Two balancers per robot, 80 a year, each with a piston that hangs on the lower end of its rod. Oil at up to 210 bar stands above it, round the rod; below it is air. That makes 22 kN of pull.

The cylinder's bore is 46. The rod is Ø28 and holds an M16 stud that stands 20 out of its end. The joint is tightened with 160 N m, so the piston must be held from below while that is done. Sealing is by one lip ring, 36 × 46 × 7; guiding is by strip 9.5 wide and 1.5 thick. The piston's body must not touch the bore. From the rod's end there is room for 56 mm downward at the shortest stroke, and the smooth bore runs 12 mm upward at the longest.

I turn the piston from ductile iron bar, 45.5 in diameter and 45 long. That leaves 0.25 mm all round, and the guide strips, in grooves of Ø43, fill the bore and keep the iron off it.

The lip ring sits lowest, with its lips toward the oil, and both guide bands lie above it, so they run in oil. Their spacing, 14 mm between centres, steadies the piston; the gland guides the rod's far end.

A socket Ø28 and 6 deep centres the rod, and the M16 thread starts at its floor, deep enough for the 20 mm of stud. The hole stays blind, with nearly 7 mm of iron below it, so oil has no path down the thread. For tightening, the lower face has two Ø6 holes on a 24 circle, 5 deep, for a pin spanner. Oil in service is all the protection it needs.

The model, in FreeCAD:

```python
"""Piston. z runs up its axis from the pin at the balancer's foot; the rod's end, on the socket's floor, is at z = 155."""

import math
import FreeCAD as App
import Part
from FreeCAD import Vector

LEAD_IN = 1
UP, DOWN = Vector(0, 0, 1), Vector(0, 0, -1)


def circle_of(d, count):
    return [(d / 2 * math.cos(2 * math.pi * k / count), d / 2 * math.sin(2 * math.pi * k / count)) for k in range(count)]


def drilled(point, way, d, depth):
    """A plain hole with the cone that the drill's point leaves."""
    hole = Part.makeCylinder(d / 2, depth, point, way)
    tip = Part.makeCone(d / 2, 0, 0.3 * d, point + way * depth, way)
    return hole.fuse(tip)


CYLINDER_BORE = 46
PISTON_ROD = 28
PISTON_FROM, PISTON_TO, PISTON_SOCKET = 116, 161, 6       # at the ends of the stroke it stays 17 off the foot and 29 off the gland
STUD, STUD_PITCH, STUD_TAP = 16, 2, 24
PISTON_PINS = circle_of(24, 2)
PISTON_R, PISTON_SEAL, GUIDE_BAND = CYLINDER_BORE / 2 - 0.25, (36, CYLINDER_BORE, 7), (43, CYLINDER_BORE, 9.5)      # the piston runs on two guide bands; its lip ring faces the oil above it
PISTON_RING, PISTON_BANDS = PISTON_FROM + 5, (PISTON_FROM + 17, PISTON_FROM + 31)
PISTON_GROOVES = [(PISTON_SEAL[0], PISTON_RING, PISTON_SEAL[2] + 1), *((GUIDE_BAND[0], z, GUIDE_BAND[2] + 0.2) for z in PISTON_BANDS)]

piece = Part.makeCylinder(PISTON_R, PISTON_TO - PISTON_FROM, Vector(0, 0, PISTON_FROM))
piece = piece.makeChamfer(LEAD_IN, [e for e in piece.Edges if isinstance(e.Curve, Part.Circle)])

for d, z, width in PISTON_GROOVES:
    ring = Part.makeCylinder(PISTON_R + 1, width, Vector(0, 0, z))
    core = Part.makeCylinder(d / 2, width + 2, Vector(0, 0, z - 1))
    piece = piece.cut(ring.cut(core))

# the rod's socket, and the stud's thread below its floor
top = Vector(0, 0, PISTON_TO)
depth = PISTON_SOCKET + STUD_TAP
piece = piece.cut(Part.makeCylinder(PISTON_ROD / 2, PISTON_SOCKET, top, DOWN))
piece = piece.cut(Part.makeCylinder(STUD / 2, depth, top, DOWN))
piece = piece.cut(drilled(top, DOWN, STUD - STUD_PITCH, depth + 2 * STUD_PITCH))

for x, y in PISTON_PINS:
    piece = piece.cut(drilled(Vector(x, y, PISTON_FROM), UP, 6, 5))

result = piece.removeSplitter()
Part.show(result)
```
